Design the frame of a chiller's control panel. It carries the display board and presents display and keys to the user. Datum: its middle, on the fascia's front face; u right, v up, w forward.

- Fascia: 1 mm sheet, flat over u ±101 and v −134 to 65, with a 118 × 84 opening and screw holes at (±66.3, ±30).
- Board: 112 × 78, 1.6 thick, front face at w −3.5, holes at (±43, ±31).
- Screws: tapping screws 2.2 × 6.5, driven from behind, four through the fascia and four through the board.
- Display, centred at v 4.5: body 72 × 50 up to w 2, glass 65.5 × 43.5 up to w 4.5.
- Five round keys, 10.6 across, at v −31 and 14.3 pitch, reaching w 4.8.
- Keypad film, glued on level with the glass: u ±61.7, straight top at v 36.5, lower edge bowed from −39.1 at the sides to −48.2.

Keys are pressed with up to 4 N. The part sits beside electrics, so it must be flame-retardant, and is wiped with 70% ethanol. Output is 1,500 a year.

Display, keys and windows must line up, so the board hangs on this part and not on the fascia. Four bosses reach back through the fascia's opening to w −3.5.

It is injection moulded in ABS V0, for flame resistance. How the ABS stands up to 70% ethanol is still to be tested.

The floor's front is at w 4.5, level with the glass. It is 2 mm thick, which leaves 0.5 mm over the display's body. The windows clear the glass by 0.25 mm and the keys by 0.3 mm.

Round the floor a rim rises to w 8, 3.5 mm above it, which partly shelters the film's edge from a wiping cloth. The recess is 0.3 mm larger than the film at the sides. The rim is hollow behind, which keeps the walls near 2 mm, and it hides the fascia screws' bosses. Overall the part is 142 mm wide and 115 high at the crown.

All screw holes are blind from behind. Outside and recess have 5° of draft.

The model, in CadQuery:

```python
"""Bezel."""

import cadquery as cq

FINE_PILOT = 1.8
BEZEL_HEIGHT = 8
BEZEL_FLOOR = 4.5
BEZEL_WALL = 2
BEZEL_RIM = 9
BEZEL = (71, 46.5, 57.5)  # half width, half height at the sides and at the crown
LCD = (66, 44)
LCD_V = 4.5
KEY_D = 10.6
KEY_V = -31
KEYS = [((k - 2) * 14.3, KEY_V) for k in range(5)]
BEZEL_SCREWS = [(u, v) for u in (-66.3, 66.3) for v in (-30, 30)]
BOARD_GAP = 3.5
DISPLAY_SCREWS = [(u, v) for u in (-43, 43) for v in (KEY_V, -KEY_V)]


def bowed(inset, corner):
    """The bezel's outline, set in by inset."""
    u, side, crown = BEZEL[0] - inset, BEZEL[1] - 0.8 * inset, BEZEL[2] - inset
    return (
        cq.Sketch()
        .arc((-u, -side), (0, -crown), (u, -side))
        .segment((u, -side), (u, side))
        .arc((u, side), (0, crown), (-u, side))
        .segment((-u, side), (-u, -side))
        .assemble()
        .vertices()
        .fillet(corner)
    )


def panel_windows():
    keys = cq.Workplane("XY").pushPoints(KEYS).circle(KEY_D / 2 + 0.3).extrude(BEZEL_FLOOR)
    return (
        cq.Workplane("XY", origin=(0, LCD_V, 0))
        .box(*LCD, BEZEL_FLOOR, centered=(True, True, False))
        .edges("|Z")
        .fillet(2)
        .union(keys)
    )


def cones(places, foot, bottom_radius, top_radius, height):
    cone = cq.Solid.makeCone(bottom_radius, top_radius, height)
    return (
        cq.Workplane("XY", origin=(0, 0, foot))
        .pushPoints(places)
        .eachpoint(lambda loc: cone.moved(loc), True)
    )


under = BEZEL_FLOOR - BEZEL_WALL
hollow = (
    cq.Workplane("XY")
    .placeSketch(bowed(BEZEL_WALL, 3))
    .extrude(BEZEL_HEIGHT - BEZEL_WALL, taper=5)
    .faces(">Z")
    .edges()
    .fillet(1)
    .cut(
        cq.Workplane("XY", origin=(0, 0, under))
        .placeSketch(bowed(BEZEL_RIM - BEZEL_WALL, 3.5))
        .extrude(BEZEL_HEIGHT, taper=-5)
    )
)

bezel = (
    cq.Workplane("XY")
    .placeSketch(bowed(0, 5))
    .extrude(BEZEL_HEIGHT, taper=5)
    .faces(">Z")
    .edges()
    .fillet(3)
    .cut(
        cq.Workplane("XY", origin=(0, 0, BEZEL_FLOOR))
        .placeSketch(bowed(BEZEL_RIM, 2))
        .extrude(BEZEL_HEIGHT, taper=-5)
    )
)
rim = bezel.faces(">Z").val().innerWires()[0]
bezel = bezel.newObject(rim.Edges()).fillet(2.5).cut(hollow)

for places, foot, top in ((BEZEL_SCREWS, 0, BEZEL_HEIGHT - BEZEL_WALL), (DISPLAY_SCREWS, -BOARD_GAP, under)):  # bosses
    bezel = bezel.union(cones(places, foot, 2.9, 3.1, top - foot))
    bezel = bezel.cut(cones(places, foot, FINE_PILOT / 2 + 0.06, FINE_PILOT / 2 - 0.06, 6))

result = bezel.cut(panel_windows())
```
